Design the piece that joins a chain ring to a gear motor's shaft in a walking sculpture. One is needed.

All distances run outward from the shaft's shoulder, which is 17 mm in diameter.
- Shaft: 14 mm, 35 mm long, tapped M5 in its end. A key 5 mm wide stands 2 mm proud, from 6 to 34 mm.
- The motor's nose, 28 mm across, ends 1 mm behind the shoulder.
- Chain ring: steel, 2.66 mm thick, with a 23.8 mm bore and four 5.5 mm holes on a 36 mm circle. Its outer face lies at 24.26 mm, and it must run true.
- Torque: 20 N m at most, reversing several times a turn, so there must be no play on the key.
- The ring must come off without disturbing the motor.
- The outer end is in plain view.

The ring sits well out along the shaft, so the hub is a long barrel with a disc at its outer end. The barrel is 23.75 mm across, which centres the ring's bore with 0.05 mm of play. The disc, 54 x 12 mm, backs the ring. Barrel, ring seat and bore are turned in one chucking, so the ring runs true to the shaft.

Four tapped M5 holes take the ring's screws. Each carries 20 N m / (4 x 0.018 m) = 278 N.

Aluminium is strong enough at the key. The force is 20 / 0.007 = 2,860 N on about 2 x 23 mm of flank, or 62 MPa. The broached keyway leaves 2.2 mm of barrel wall at its corners.

A radial M5 hole through the disc lets a set screw bear on the key and take out the play. The hub is 36.26 mm long, 1.26 mm more than the shaft, so a screw and washer in the shaft's end pull it against the shoulder.

The part in CadQuery (millimetres):

```python
"""Ring hub. Sits on the motor's keyed shaft, drawn against its shoulder; a set screw on the key takes out the play.

z runs outward from the disc's face against the ring; the shaft's shoulder is at z = -24.26."""

import cadquery as cq

LEAD_IN = 0.5
PLATE_T = 4.76
HUB_D, HUB_SCREWS_R = 54, 18
HUB_T = 12
HUB_PILOT = 23.75
SPIDER_AT = 41.5
SCREW_D = 5
SHOULDER_AT = 22
SHAFT_D = 14
KEY_W = 5
KEYWAY_OUT = 2.3
KEY_PLAY = 0.02
HUB_BARREL = PLATE_T + SPIDER_AT - SHOULDER_AT
HUB_SCREWS = 45  # degrees from the key

keyway = cq.Workplane("XY", origin=(0, 0, -HUB_BARREL)).box(
    SHAFT_D / 2 + KEYWAY_OUT, KEY_W + KEY_PLAY, HUB_BARREL + HUB_T, centered=(False, True, False)
)
set_screw = cq.Workplane("YZ", origin=(0, 0, HUB_T / 2)).circle(SCREW_D / 2).extrude(HUB_D)

result = (
    cq.Workplane("XY")
    .circle(HUB_D / 2)
    .extrude(HUB_T)
    .faces(">Z")
    .edges()
    .chamfer(2 * LEAD_IN)
    .faces("<Z")
    .workplane(origin=(0, 0, 0))
    .circle(HUB_PILOT / 2)
    .extrude(HUB_BARREL)
    .faces(">Z")
    .workplane(origin=(0, 0, 0))
    .hole(SHAFT_D)
    .faces("<Z")
    .edges()
    .chamfer(LEAD_IN)
    .cut(keyway)
    .cut(set_screw)
    .faces(">Z")
    .workplane(origin=(0, 0, 0))
    .polarArray(HUB_SCREWS_R, HUB_SCREWS, 360, 4)
    .hole(SCREW_D)
)
```
